A robot's long tubular beam, with a wall only 6 mm thick, is bolted down on a steel pedestal. This part sits between the tube's underside and the pedestal and gives one row of bolts enough thread. Measured from the row's middle, the five M12 bolts come from below at -426, -213, 0, 213 and 426 mm, and an 8 mm dowel in the pedestal enters at +320 mm. The pedestal's milled land is 34 mm wide and 920 mm long; the bolt line runs 14 mm from its inner edge. The beam's load adds about 0.6 kN to each bolt's tightening force. The beam must sit flat without shims, although the frame is welded. Each robot has two rows, their dowels at opposite ends, so 800 pieces are needed a year.

Six millimetres of tube wall hold only 3.4 turns of an M12 thread, too few to tighten the bolt fully. A bar 6 mm thick, tapped together with the wall, doubles that to 12 mm.

It is S235 flat bar, because it is welded to the tube, and sawing is all the forming it needs. It starts 8 mm thick. Once both bars are on the beam, 2 mm is faced off them in one set-up, which removes the welding distortion and gives the beam one flat seat.

At 25 x 900 mm it stays inside the pedestal's land on every side. The dowel hole is 8.05 mm, so the beam slips over the fixed pin. The single hole lies off centre: turning the second bar by half a turn puts its dowel at the other end, and one piece serves both rows.

The part in build123d (millimetres):

```python
"""Nut bar."""

from dataclasses import dataclass
from build123d import *

Z = Vector(0, 0, 1)
HERE = Location()
DOWN = (Align.CENTER, Align.CENTER, Align.MAX)


def facing(at, out, x=None):
    """The place at a point, with its z along out."""
    return Plane(origin=at, z_dir=out, x_dir=x).location


CAP = "ISO4762"


@dataclass
class Screws:
    """A pattern of like screws. Their heads bear at the points and face out; the thread begins one grip further in."""

    kind: str
    d: int
    length: int
    grip: float
    out: Vector
    points: list

    def seats(self, place=HERE):
        return [place * facing(point, self.out) for point in self.points]

    def nut_seats(self, *places, wall=0):
        """Where nuts stand, behind the grip and a further wall."""
        return [seat * Pos(0, 0, -self.grip - wall) * Rot(180, 0, 0) for place in places or [HERE] for seat in self.seats(place)]


def grid(xs, ys, zs):
    return [(x, y, z) for x in xs for y in ys for z in zs]


def both(size, middle=0):
    return middle - size, middle + size


def row(first, step, count):
    return [first + k * step for k in range(count)]


TOP_T = 12
FACING = 2
NUT_BAR, NUT_BAR_Y = (900, 25, 6), 68  # welded under the beam, and tapped together with its wall
TOP_GRIP = NUT_BAR[2] + TOP_T - FACING
BEAM_BOLT_MIDDLE, BEAM_BOLT_X = 226, row(-426, 213, 5)
BEAM_BOLTS = Screws(CAP, 12, 25, TOP_T - FACING, -Z, grid([BEAM_BOLT_MIDDLE + x for x in BEAM_BOLT_X], both(NUT_BAR_Y), [-TOP_GRIP]))
DOWEL_HOLE = 8.05
BEAM_DOWEL = Pos(320, 0, 0)


def boss(d, z0, z1, *places, mode=Mode.ADD):
    with Locations(*[place * Pos(0, 0, (z0 + z1) / 2) for place in places or [HERE]]):
        Cylinder(d / 2, abs(z1 - z0), mode=mode)


def bore(d, z0, z1, *places):
    boss(d, z0, z1, *places, mode=Mode.SUBTRACT)


with BuildPart() as bar:
    Box(*NUT_BAR, align=DOWN)
    bore(BEAM_BOLTS.d, -NUT_BAR[2], 0, *[Pos(x, 0, 0) for x in BEAM_BOLT_X])
    bore(DOWEL_HOLE, -NUT_BAR[2], 0, BEAM_DOWEL)

result = bar.part
```
